- Holds the needle's packing at the rear end of a spray gun's paint chamber. 20,000 a year.
- Datum: the floor of a 7 mm hole drilled from the gun's nose, with a 118° drill point beyond. From 1.5 mm ahead of the floor the hole is tapped M8×1 right to the nose. The part can only enter from there.
- The paint port breaks into the hole from 7.4 mm ahead of the floor and must stay open.
- A Ø3 needle runs through on the axis.
- Packing: Ø5, 2.5 mm long plus a short cone at its front. It must be forced inward onto the needle.
- A nut with a Ø4.85 nose comes from behind through the floor and presses the packing forward. It needs at least 1.5 mm of guidance.
- Paint and thinners at 3.5 bar, proof 5.25 bar. Fitted once, with sealant.

The hole is bored from the nose, yet the packing needs a wall in front of it. That wall has to be a separate piece screwed in.

Brass C360 stands thinners and turns quickly from bar. The box is 7 mm long, so its front stays about 0.5 mm clear of the paint port. A plain 6.8 mm nose enters the untapped end of the hole and bottoms on the drill point; behind the port an M8×1 thread holds it.

The pocket is 5 mm across and 4 mm deep, which takes the 2.5 mm packing and 1.5 mm of the nut's nose. Its end is the 118° cone that a drill leaves, and that cone turns the nut's push into a squeeze on the needle. The hole beyond is 3.2 mm, 0.1 mm clear all round.

A slot 1.5 mm wide and 1 mm deep across the front face takes a screwdriver from the nose.

The model, in FreeCAD:

```python
"""Packing box."""

import FreeCAD as App
import Part
from FreeCAD import Vector

point = 0.3
nozzle_thread = (8, 1)
needle_d = 3
box_l = 7
box_nose = 6.8
pocket_d = 5
pocket_l = 4
slot = (1.5, 1)

gland_bore = needle_d + 0.2
cone_l = point * (pocket_d - gland_bore)
box_outside = [(box_nose, 0), (box_nose, 1.8), (nozzle_thread[0], 2.4), (nozzle_thread[0], box_l)]
box_inside = [(pocket_d, 0), (pocket_d, pocket_l), (gland_bore, pocket_l + cone_l), (gland_bore, box_l)]

points = [Vector(d / 2, 0, z) for d, z in box_outside + box_inside[::-1]]
profile = Part.Face(Part.makePolygon(points + points[:1]))
box = profile.revolve(Vector(0, 0, 0), Vector(0, 0, 1), 360)

slot_l = nozzle_thread[0] + 1
driver_slot = Part.makeBox(
    slot_l, slot[0], slot[1], Vector(-slot_l / 2, -slot[0] / 2, box_l - slot[1])
)

result = box.cut(driver_slot)
Part.show(result)
```
